Design the piece that closes the underside of a quadcopter's front left arm and stands it on the ground. All sizes are from the rotor axis, with u outward, v to the left and z = 0 on the arm's upper face.

The arm's underside is at z = -12, rising to -9.6 at the root. It offers screw pilots for 1.4 mm screws at (-10.8, ±6.1), (-43, 0) and (-64.6, -1.2), and ledges at z = -7 around a pod of 8.7 inner radius. Two more ledges, at z = -7.3 over the hinge, back the piece's end so that a landing doesn't bend the pin over. The hinge's lower half is yours: the body has a 4.15 bore at (-71, 3.3) from z = -9.8 down to -12.2.

An 8 mm motor lies above, its lowest line at z = -10, from u = -9 to -25. A 1.2 mm rubber pad must press it up, and its warm air must get out. The rotor shaft's 3.2 mm head reaches z = -10.6. Above the head a crown wheel of 7.4 mm radius turns in the pod, down to z = -9.8, and meshes with the motor's pinion.

A rubber foot, 2 high with a 2 mm stem, touches ground at u = 4.2, z = -41.7 and takes 12 N upward. We need 200,000 a year.

The landing load runs through this piece from foot to hinge: 12 N x 75 mm = 0.9 N·m. I mould cover, leg and hinge pin as one in ABS, so there is no joint between leg and pin.

The leg is hollow with a 1.2 mm wall and tapers from 8.7 mm square to 5.4 x 5.8 mm at the foot. Its push goes into a collar that rises inside the pod to the arm's ledges. A lip 2 mm high stiffens the strip as far as u = -62; the last 9 mm to the hinge are a plate 2.3 mm thick. There the 4 mm pin stands 1.7 mm down, 1.5 mm of it in the body's bore. I estimate 34 MPa in the neck beside it, so this needs a drop test.

Under the motor the floor is at z = -10.9. That leaves 0.9 mm for the 1.2 mm pad and squeezes it by a quarter. Three slots beside the pad let the air out. A hollow nub under the rotor axis clears the shaft's head. All four screw heads are sunk 1.2 mm.

CAD program (FreeCAD, mm):

```python
"""Front cover A."""

import math
import FreeCAD as App
import Part
from FreeCAD import Vector

CLEAR = 1.6
BOSS = 3.6
TOWER, TOWER_BORE, HEAD_SUNK = 5.2, 3.2, 1.2
FRONT_TOP, REAR_TOP = 41.7, 18  # upper faces of the arms
ARM_WALL = 1.1
ARM_HIGH = 12
PIVOT_U, PIVOT_V = -71, 3.3
TIP_HALF, STEP_HALF, STEP_NEAR, STEP_FAR = 5.5, 6, -51, -55
ROOT_LOW = -9.6
KNUCKLE_R = 4.2
SHOULDER, SCALLOP = (2, -8.4), (9.7, 0.4)  # from the pivot
PIVOT_PIN = 4
POD_BORE = 8.7
POD_LOW = -ARM_HIGH
POD_SCREW, BEAM_SCREW, ROOT_SCREW = (-10.8, 6.1), -43, (-64.6, -1.2)
COLLAR_IN = 7.7
COLLAR_TOP = -7
LIP_HIGH = 2
POD_FLOOR = 1.5
OUTLET_US, OUTLET_HALF, OUTLET_WIDE = (-22.2, -24.8, -27.4), 1.7, 1.3  # slots for the motor's warm air
NUB = 6
LEG_U = 4.2
FOOT_HIGH = 2
FOOT_STEM = 2
MOTOR_D = 8


def polar(radius, degrees):
    return radius * math.cos(math.radians(degrees)), radius * math.sin(math.radians(degrees))


def rectangle(x0, x1, y0, y1, z, radius=0):
    """A rectangular wire at height z, with rounded corners if there is a radius."""
    if not radius:
        return Part.makePolygon([Vector(x, y, z) for x, y in ((x0, y0), (x1, y0), (x1, y1), (x0, y1), (x0, y0))])
    r, k = radius, radius * (1 - math.sqrt(0.5))
    ends = [Vector(x, y, z) for x, y in (
        (x0 + r, y0), (x1 - r, y0), (x1, y0 + r), (x1, y1 - r),
        (x1 - r, y1), (x0 + r, y1), (x0, y1 - r), (x0, y0 + r))]
    middles = [Vector(x, y, z) for x, y in ((x1 - k, y0 + k), (x1 - k, y1 - k), (x0 + k, y1 - k), (x0 + k, y0 + k))]
    edges = []
    for i, middle in enumerate(middles):
        a, b, c = ends[2 * i], ends[2 * i + 1], ends[(2 * i + 2) % 8]
        edges += [Part.LineSegment(a, b).toShape(), Part.Arc(b, middle, c).toShape()]
    return Part.Wire(edges)


def slot(start, end, wide):
    start, end = Vector(*start, 0), Vector(*end, 0)
    along = (end - start).normalize() * (wide / 2)
    side = Vector(-along.y, along.x, 0)
    return Part.Face(Part.Wire([
        Part.LineSegment(start - side, end - side).toShape(),
        Part.Arc(end - side, end + along, end + side).toShape(),
        Part.LineSegment(end + side, start + side).toShape(),
        Part.Arc(start + side, start - along, start - side).toShape(),
    ]))


def prism(face, z0, z1):
    return face.translated(Vector(0, 0, z0)).extrude(Vector(0, 0, z1 - z0))


def block(x0, x1, y0, y1, z0, z1, draft=0, radius=0):
    """The rectangle at z0, drawn to z1; it narrows on the way by the draft."""
    base = rectangle(x0, x1, y0, y1, z0, radius)
    if not draft:
        return Part.Face(base).extrude(Vector(0, 0, z1 - z0))
    inset = abs(z1 - z0) * math.tan(math.radians(draft))
    end = rectangle(x0 + inset, x1 - inset, y0 + inset, y1 - inset, z1, radius - inset if radius else 0)
    return Part.makeLoft([base, end], True, True)


def peg(at, d, z0, z1):
    """A round post or hole."""
    return Part.makeCylinder(d / 2, abs(z1 - z0), Vector(*at, min(z0, z1)))


def root(s, t):
    return PIVOT_U + s, PIVOT_V + t


def arm_plan(wall):
    """Beam, root and knuckle from above; one side of the root ends in a shoulder, the other is scalloped."""
    radius, corner = KNUCKLE_R - wall, -math.degrees(math.acos(SHOULDER[0] / KNUCKLE_R))
    start, end, step = root(*polar(radius, corner)), root(*polar(radius, 50)), (STEP_FAR + 0.5 + wall / 3, STEP_HALF - wall)
    neck = root(SHOULDER[0] + wall, polar(KNUCKLE_R, corner)[1] + wall * 1.1)
    line = [start, neck, root(SHOULDER[0] + wall, SHOULDER[1] + wall), (STEP_FAR, wall - STEP_HALF), (0, wall - TIP_HALF), (0, TIP_HALF - wall), step]
    edges = Part.makePolygon([Vector(*p, 0) for p in line]).Edges
    for arc in ((step, root(SCALLOP[0], SCALLOP[1] - wall), end), (end, root(-radius, 0), start)):
        edges.append(Part.Arc(*[Vector(*p, 0) for p in arc]).toShape())
    return Part.Face(Part.Wire(edges))


def under_arm(lift=0):
    """All that lies below the arm's underside, which rises in a ramp to the root."""
    line = [(40, -ARM_HIGH), (STEP_NEAR + 3, -ARM_HIGH), (STEP_NEAR - 1, ROOT_LOW), (-110, ROOT_LOW)]
    points = [Vector(u, -40, z + lift) for u, z in line] + [Vector(-110, -40, -70), Vector(40, -40, -70)]
    return Part.Face(Part.makePolygon(points + points[:1])).extrude(Vector(0, 80, 0))


def cover_plate(play):
    plate = prism(arm_plan(ARM_WALL - 0.15 + play), POD_LOW, 0)
    plate = plate.fuse(peg((0, 0), 2 * (POD_BORE + 0.18 - play), POD_LOW, 0)).removeSplitter()
    return plate.common(under_arm(ARM_WALL))


def ears(play):
    """The cover's two ears, raised so that the screws' heads lie flush with the underside."""
    return [prism(slot((POD_SCREW[0], side * 4.9), (POD_SCREW[0], side * POD_SCREW[1]), BOSS + 0.2 - 2 * play), POD_LOW, POD_LOW + HEAD_SUNK + ARM_WALL) for side in (1, -1)]


def head_wells():
    wells = [block(POD_SCREW[0] - 2.2, POD_SCREW[0] + 2.2, side * (POD_SCREW[1] - 1.5), side * 9, POD_LOW - 0.1, POD_LOW + HEAD_SUNK) for side in (1, -1)]
    return wells + [peg((u, v), TOWER_BORE - 0.2, z - HEAD_SUNK - 0.1, z) for u, v, z in arm_screws()[2:]]


def arm_screws():
    return [(POD_SCREW[0], side * POD_SCREW[1], POD_LOW + HEAD_SUNK) for side in (1, -1)] + [(BEAM_SCREW, 0, HEAD_SUNK - ARM_HIGH), (*ROOT_SCREW, ROOT_LOW + HEAD_SUNK)]


LEG_LOW, NUB_LOW = FOOT_HIGH - FRONT_TOP, FOOT_HIGH - REAR_TOP


def leg(wall=0):
    """The tapered front leg; with a wall, the room in it."""
    def section(z, long, wide, radius):
        return rectangle(LEG_U - long / 2 + wall, LEG_U + long / 2 - wall, wall - wide / 2, wide / 2 - wall, z, radius - wall * 0.7)
    return Part.makeLoft([section(POD_LOW + (2 if wall else 0.5), 8.7, 8.7, 2.6), section(LEG_LOW + wall, 5.4, 5.8, 1.8)], True, True)


def nub(wall=0):
    half = NUB / 2 - wall
    return block(-half, half, -half, half, POD_LOW + (2 if wall else 0.5), NUB_LOW + wall, 2, 1.5 - wall * 0.7)


def cover():
    floor, lip_in = POD_LOW + POD_FLOOR, 2 * ARM_WALL + 0.3

    # a collar in the pod takes the leg's loads, and a lip stiffens the strip up to the root's screw
    collar = Part.makeCone(POD_BORE + 0.04, POD_BORE - 0.03, COLLAR_TOP - POD_LOW - 0.5, Vector(0, 0, POD_LOW + 0.5))
    collar = collar.cut(Part.makeCone(COLLAR_IN - 0.06, COLLAR_IN, COLLAR_TOP - floor, Vector(0, 0, floor)))
    collar = collar.cut(block(-12, 0, -MOTOR_D / 2 - 0.1, MOTOR_D / 2 + 0.1, floor, 0, -1))
    lip = prism(arm_plan(lip_in - ARM_WALL), POD_LOW, 0)
    lip = lip.cut(prism(arm_plan(lip_in), POD_LOW, 0)).cut(peg((0, 0), 2 * COLLAR_IN + 0.4, POD_LOW, 0))
    lip = lip.common(under_arm(ARM_WALL + LIP_HIGH)).cut(under_arm(0.5))
    lip = lip.cut(block(-80, ROOT_SCREW[0] + TOWER / 2, -9, 9, ROOT_LOW + HEAD_SUNK + ARM_WALL, 0))
    root_pad = prism(arm_plan(lip_in - ARM_WALL), ROOT_LOW + 0.5, ROOT_LOW + HEAD_SUNK + ARM_WALL)
    root_pad = root_pad.common(block(-80, STEP_NEAR - 2, -9, 9, ROOT_LOW, 0))
    beam_pad = block(BEAM_SCREW - TOWER / 2, BEAM_SCREW + TOWER / 2, -3.8, 3.8, 0.5 - ARM_HIGH, HEAD_SUNK + ARM_WALL - ARM_HIGH)

    part = cover_plate(0.12)
    for inside in [collar, lip, root_pad, *ears(0.12), beam_pad]:
        part = part.fuse(inside)
    part = part.removeSplitter().cut(under_arm())
    part = part.fuse(nub()).fuse(leg()).removeSplitter()
    part = part.cut(nub(ARM_WALL)).cut(leg(ARM_WALL))
    part = part.cut(peg((LEG_U, 0), FOOT_STEM, LEG_LOW - 0.1, LEG_LOW + 2))

    pin = peg(root(0, 0), PIVOT_PIN, ROOT_LOW, ROOT_LOW - 1.7)
    pin = pin.makeChamfer(0.3, [e for e in pin.Edges if e.CenterOfMass.z < ROOT_LOW - 1.6])
    part = part.fuse(pin).removeSplitter()

    for u in OUTLET_US:
        part = part.cut(prism(slot((u, -OUTLET_HALF), (u, OUTLET_HALF), OUTLET_WIDE), POD_LOW, POD_LOW + ARM_WALL))
    for hole in head_wells() + [peg((u, v), CLEAR, z, z + ARM_WALL) for u, v, z in arm_screws()]:
        part = part.cut(hole)
    return part.removeSplitter()


result = cover()
Part.show(result)
```
